- This arm carries one rotor of a drone. Distances run outward from the hub's centre.
- Two clamps with 16 mm bores, 5.5 mm long, hold it at 42 and 94 mm.
- A 2 mm dowel rises from below at 42 mm and enters it by 0.8 mm, to set the reach.
- The motor mount grips it with two 16 mm bores, 6 mm long, at 317.5 and 362.5 mm, and is slid on from the outer end.
- Three motor wires, 9 mm across together, run along it and leave at the hub's opening, whose edge is at 36 mm.
- Full thrust is 15 N upward at 340 mm; a rise of 2 mm there is wanted.
- Cost aim: 3 euros. 6,000 a year, used outdoors.

The clamps fix the outside at 16 mm. A 14 mm bore passes the wires and leaves a 1 mm wall, deeper than the dowel's 0.8 mm.

The tube is 333 mm long, from the opening's edge at 36 mm to 369 mm, so it stands at least 3 mm out of the end clamps. It is sawn from phenolic laminate tube, chamfered 0.3 mm outside at both ends so that the mount slides on, and drilled 2.1 mm through one wall for the dowel. The bore's edges are rounded by 0.3 mm at both ends, because the wires bend over them there, and edges left sharp from the saw can chafe through the insulation.

At the outer clamp's edge the stress is 15 x 243 / 166 = 22 MPa, which is modest. Stiffness is the weak point: the clamps are too short to keep the tube from tilting in them, so the 52 mm between them bend too. At about 8 GPa the motor rises 15 x 246² x (246 + 52) / (3 x 8000 x 1331) = 8.5 mm, so the 2 mm wish is missed. The cost aim decides for phenolic. Carbon-epoxy tube of the same section would rise about 1 mm.

The part in FreeCAD (millimetres):

```python
"""Fixed arm tube. The inner clamp's dowel stands in its wall, and sets the arm's reach.

Drawn upright: z = 0 is the inner end, 36 mm from the hub's centre, and +X points down on the drone.
"""

import FreeCAD as App
import Part
from FreeCAD import Vector

PIN_CLEAR = 2.1
LEAD_IN = 0.3
BORE_EDGE_R = 0.3  # the motor wires bend over the bore's edges
ARM_D, ARM_BORE = 16, 14
FIXED_TUBE_L = 333
ARM_TIP = 369
ROOT_X = (42, 94)
FIXED_TUBE_X = ARM_TIP - FIXED_TUBE_L


def circles(shape, radius):
    return [e for e in shape.Edges
            if isinstance(e.Curve, Part.Circle) and abs(e.Curve.Radius - radius) < 1e-6]


def tube(diameter, bore, length):
    piece = Part.makeCylinder(diameter / 2, length).cut(Part.makeCylinder(bore / 2, length))
    return piece.makeChamfer(LEAD_IN, circles(piece, diameter / 2))


piece = tube(ARM_D, ARM_BORE, FIXED_TUBE_L)
piece = piece.makeFillet(BORE_EDGE_R, circles(piece, ARM_BORE / 2))
pin_hole = Part.makeCylinder(PIN_CLEAR / 2, ARM_D, Vector(0, 0, ROOT_X[0] - FIXED_TUBE_X), Vector(1, 0, 0))

result = piece.cut(pin_hole)
Part.show(result)
```
